In a simulator cockpit the steering unit sits on two steel hoops over the driver's shins. Each hoop has a lower and an upper crossbar of 20 mm square tube, and an upright near each end to hold them apart.

- The clear height between the crossbars is 250 mm.
- The uprights must not stand wider than the crossbars, as leads and a guard pass close by.
- A driver may pull on the steering wheel with 400 N. Shared by four uprights, that is 100 N lengthwise at the top of each, with up to 0.75 kN along it.
- The finished frame is welded, then coated and baked.
- Yearly need: 48.

The upright works as a short cantilever. 100 N at 250 mm is 25 N·m, and a 20 × 20 × 2 tube in S235 takes that at about 35 MPa; the 0.75 kN along it adds some 5 MPa. The section matches the crossbars, so the faces are flush and the welds run along straight edges.

It is sawn square at both ends to 250 mm. Square ends stand flat on the crossbars and set the hoop's height without a fitting step.

Once welded, both ends are shut. A 4 mm hole through two opposite walls, 40 mm from one end, lets the air out while the coating is baked. At that distance it is clear of the end weld.

The part in build123d (millimetres):

```python
"""Tall post."""

import math
from build123d import *

FRONT_AXLE = (1492, 274, 320, 95, (1230, 1660))
UPRIGHT = (40, 184, 40)
WISHBONE_T = 10
PUSH_ROD_T = 8
CROSS_TUBE = (20, 20, 2)
RAIL = (30, 30, 2)
COLUMN_AT = (640, 505)
COLUMN_UP = 55
STEER_BASE_T = 8
DOWN = (Align.CENTER, Align.CENTER, Align.MAX)


def tan(degrees):
    return math.tan(math.radians(degrees))


def holes(places, d, depth=None):
    """Holes down from each place, or right through."""
    with Locations(*places):
        if depth:
            Cylinder(d / 2, depth, align=DOWN, mode=Mode.SUBTRACT)
        else:
            Cylinder(d / 2, 400, mode=Mode.SUBTRACT)


HOOP_PITCH = UPRIGHT[1] + WISHBONE_T
PUSH_TUBE_AHEAD = UPRIGHT[0] / 2 + PUSH_ROD_T + CROSS_TUBE[0] / 2


def cross_tubes(axle):
    """(x, z) of the two lower and the two upper tubes, and of the one for the push rods."""
    x, z, _, _, tubes_x = axle
    low = z - UPRIGHT[1] / 2 - WISHBONE_T - CROSS_TUBE[1] / 2
    return [*((at, low + up) for up in (0, HOOP_PITCH) for at in tubes_x), (x + PUSH_TUBE_AHEAD, low + HOOP_PITCH + (CROSS_TUBE[1] + RAIL[1]) * (axle is FRONT_AXLE))]


FRONT_TUBES = cross_tubes(FRONT_AXLE)
KEEL_TOP = FRONT_TUBES[0][1] - CROSS_TUBE[1] / 2
HOOP_TOP = COLUMN_AT[1] - COLUMN_UP - STEER_BASE_T
section = CROSS_TUBE
length = HOOP_TOP - KEEL_TOP - 2 * CROSS_TUBE[1]
start = 0
end = 0
drilled = [(40, 4)]
upright = False

w, h, wall = section
with BuildPart() as part:
    with BuildSketch(Plane.YZ.offset(-100)):
        RectangleRounded(w, h, 1.5 * wall)
        RectangleRounded(w - 2 * wall, h - 2 * wall, 0.5 * wall, mode=Mode.SUBTRACT)
    extrude(amount=length + 200)
    for x, angle, keep in ((0, start, Keep.TOP), (length, end, Keep.BOTTOM)):
        split(bisect_by=Plane((x, 0, 0), z_dir=(1, 0, -tan(angle)) if upright else (1, -tan(angle), 0)), keep=keep)
    for x, d in drilled:
        holes([(x, 0, 0)], d)

result = part.part
```
